The foot of a serving robot needs a front guard that carries its contact sensor. Heights are from the floor. Angles and radii are from a point 39 mm ahead of the axle, on the robot's middle.

- Behind it: a bottom plate with a round edge of radius 230 mm, and castors that swing out to radius 227.
- Four brackets offer M4 threads at radius 232, at ±13 and ±66 degrees, 52 mm high.
- A rubber contact strip, 25 mm high, is glued on at 30 mm height over ±72 degrees. Its lead passes inward at the nose through a rubber bush for an 8 mm hole.
- An obstacle sensor looks out at the nose. Its lens is 46 x 12 mm, 54 mm high, with its face at radius 234, and it sees 130 degrees wide.
- A cover plate, sloping up 18 degrees to the rear from 95 mm at the nose, is joined along the top.
- Wheel fenders, 204 mm across and centred on the axle 52 mm up, start 223 mm out from the middle.
- A bump at the nose reaches 100 N.
- 150 a year.

The plate and castors behind it follow an arc, so the guard is a band rolled to an inner radius of 232 mm. It clears the plate by 2 mm. I use 1.9 mm aluminium 5052, which rolls and welds well. All holes and edges are laser-cut in the flat, where that is easy.

The band spans ±80 degrees and starts 15 mm above the floor. Its upper edge follows the 18 degree slope, so the cover plate meets it all along and can be welded on. From 73 degrees outward the lower edge is cut away in a rising line, which lets the ends pass over the fenders.

The sensor window is 50 x 16 mm, 2 mm larger than the lens all round. The lens face lies level with the band's outside, so the wide view is not clipped.

At the nose, window and lead hole leave 56 mm of height. A 100 N bump between the inner brackets, 104 mm apart, bends it with 2.6 N m: about 77 MPa, without the cover plate's help.

The model, in CadQuery:

```python
"""Front bumper."""

import math
import cadquery as cq

SIDES = (1, -1)  # left, right
CLEAR = {3: 3.4, 4: 4.5, 5: 5.5, 6: 6.6, 8: 9}  # clearance holes, ISO 273 medium; a hole of the screw's own size is tapped
GA14 = 1.9
BASE_Z = 15  # lower edge of fenders and bumpers
BUMPER_R = 232
BUMPER_T = GA14
BUMPER_SPAN = 80
BUMPER_NOSE_Z = 95
BUMPER_SLOPE = 18
BUMPER_NOTCH = (73, 80, 125)
EDGE_Z = 30
LEAD_GROMMET_HOLE = 8
FOOT_LENS = (46, 12, 5)
FOOT_LENS_Z = 54
FOOT_LENS_PLAY = 2
CASTOR_H = 70
BRACKET_RISE = 18
BUMPER_ANGLES = (13, -13, 66, -66)


def polar(r, angle, z=0):
    """A point at an angle from the front toward +x."""
    return cq.Vector(r * math.sin(math.radians(angle)), -r * math.cos(math.radians(angle)), z)


def bumper_top(angle):
    """Height of the bumper's upper edge, which rises in one plane from the nose to the fenders."""
    return BUMPER_NOSE_Z + (BUMPER_R + polar(BUMPER_R, angle).y) * math.tan(math.radians(BUMPER_SLOPE))


def hole(d, angle, z, length=16):
    """A cutter for a radial hole through the bumper's band."""
    return (
        cq.Workplane("XZ", origin=(0, -BUMPER_R - BUMPER_T, z))
        .circle(d / 2)
        .extrude(length / 2, both=True)
        .rotate((0, 0, 0), (0, 0, 1), angle)
    )


def window(size, z, r=16):
    return cq.Workplane("XZ", origin=(0, 0, z)).rect(*size).extrude(300).edges("|Y").fillet(r)


def swept_cut(stations):
    """A cutter that crosses the bumper's band squarely, through (angle, lower height, upper height)."""
    wires = [
        cq.Wire.makePolygon(
            [
                polar(r, angle, z)
                for r, z in ((BUMPER_R - 4, low), (BUMPER_R + 6, low), (BUMPER_R + 6, high), (BUMPER_R - 4, high))
            ],
            close=True,
        )
        for angle, low, high in stations
    ]
    return cq.Workplane(obj=cq.Solid.makeLoft(wires))


def make_rear_bumper():
    start, low, high = BUMPER_NOTCH
    band = (
        cq.Workplane(cq.Plane((0, 0, 0), polar(1, -BUMPER_SPAN), polar(1, -BUMPER_SPAN - 90)))
        .moveTo(BUMPER_R, BASE_Z)
        .rect(BUMPER_T, bumper_top(90), centered=False)
        .revolve(2 * BUMPER_SPAN, (0, 0, 0), (0, 1, 0))
    )
    band = band.cut(swept_cut([(a, bumper_top(a), 250) for a in range(-84, 85, 7)]))
    for s in SIDES:
        band = band.cut(
            swept_cut(
                [(s * (start + (BUMPER_SPAN - start) * f), 0, low + (high - low) * f) for f in (0, 0.4, 0.8, 1.2)]
            )
        )
    for angle in BUMPER_ANGLES:
        band = band.cut(hole(CLEAR[4], angle, CASTOR_H - BRACKET_RISE))
    return band.cut(hole(LEAD_GROMMET_HOLE, 0, EDGE_Z))


FOOT_WINDOW = [v + 2 * FOOT_LENS_PLAY for v in FOOT_LENS[:2]]

result = make_rear_bumper().cut(window(FOOT_WINDOW, FOOT_LENS_Z, 2 * FOOT_LENS_PLAY))
```
